- The fixed core of a drone's outrunner motor: holds the stator and both bearings in line, and passes thrust to the motor base.
- Datum: the base's flat top, z = 0, and the rotor axis.
- Bearings: 8 x 19 x 6 mm, at z = 0 to 6 and 18 to 24. The shaft pulls upward on the lower one.
- Stator: 25 mm bore, 15 mm long, lower end at z = 8. Its winding reaches down to z = 5.6 outside a radius of 17 mm.
- The base has four screw holes for M3 from below, on a 26 mm radius at 45 degrees to x, and a 10 mm lead passage at x = 21.
- The spinning bell, 69.4 mm across, starts at z = 6.
- Thrust 117 N, torque 3 N m at peak, 6,200 rpm. The winding runs hot; air and mist pass through.
- 18,000 a year.

The two bearings must share one axis with the stator, or the small air gap of such a motor closes on one side. That asks for turning, and 6061-T6 also carries the winding's heat down into the base.

A flange 69 mm across and 4.5 mm thick sits on the base. It stays 1.1 mm under the winding and 1.5 mm under the bell, so air can enter there. Above it a 29 mm neck ends in a shoulder at z = 8, on which the stator stands.

The stator's seat is 24.94 mm, leaving a film of adhesive. At 3 N m the bond carries 240 N over 1,180 mm², or 0.2 MPa.

Both bearing seats are 19.02 mm, for retaining compound. The bore between them is 17 mm, and its lower shoulder takes the thrust. The flange has four M3 threads and the 10 mm lead hole.

The model, in CadQuery:

```python
"""Stator hub. The base's flat top, z = 0 in the brief, is at z = 14 here."""

import cadquery as cq

HOUSING_D = 69
STATOR_SCREW_R = 26
PHASE_HOLE_X = 21
PHASE_HOLE_D = 10
FLANGE_TOP = 18.5
STATOR_Z = 22
STATOR_BORE = 25
BEARING_D = 19
BEARING_SEAT = 19.02
BEARING_W = 6
BEARING_Z = [14, 32]


def turned(profile):
    """A solid of revolution from (diameter, height) points."""
    outline = [(d / 2, z) for d, z in profile]
    return cq.Workplane("XZ").polyline(outline).close().revolve(360, (0, 0), (0, 1))


def stator_hub_profile():
    low, high = BEARING_Z
    top = high + BEARING_W
    outside = [(HOUSING_D - 1, low), (HOUSING_D, low + 0.5), (HOUSING_D, FLANGE_TOP), (STATOR_BORE + 4, FLANGE_TOP), (STATOR_BORE + 4, STATOR_Z),
               (STATOR_BORE - 0.06, STATOR_Z), (STATOR_BORE - 0.06, top - 0.5), (STATOR_BORE - 1.06, top)]
    inside = [(BEARING_D + 0.6, top), (BEARING_SEAT, top - 0.3), (BEARING_SEAT, high), (BEARING_D - 2, high), (BEARING_D - 2, low + BEARING_W),
              (BEARING_SEAT, low + BEARING_W), (BEARING_SEAT, low + 0.3), (BEARING_D + 0.6, low)]
    return outside, inside


outside, inside = stator_hub_profile()
result = (
    turned(outside + inside)
    .copyWorkplane(cq.Workplane("XY", origin=(0, 0, FLANGE_TOP)))
    .polarArray(STATOR_SCREW_R, 45, 360, 4)
    .hole(3)
    .pushPoints([(PHASE_HOLE_X, 0)])
    .hole(PHASE_HOLE_D)
)
```
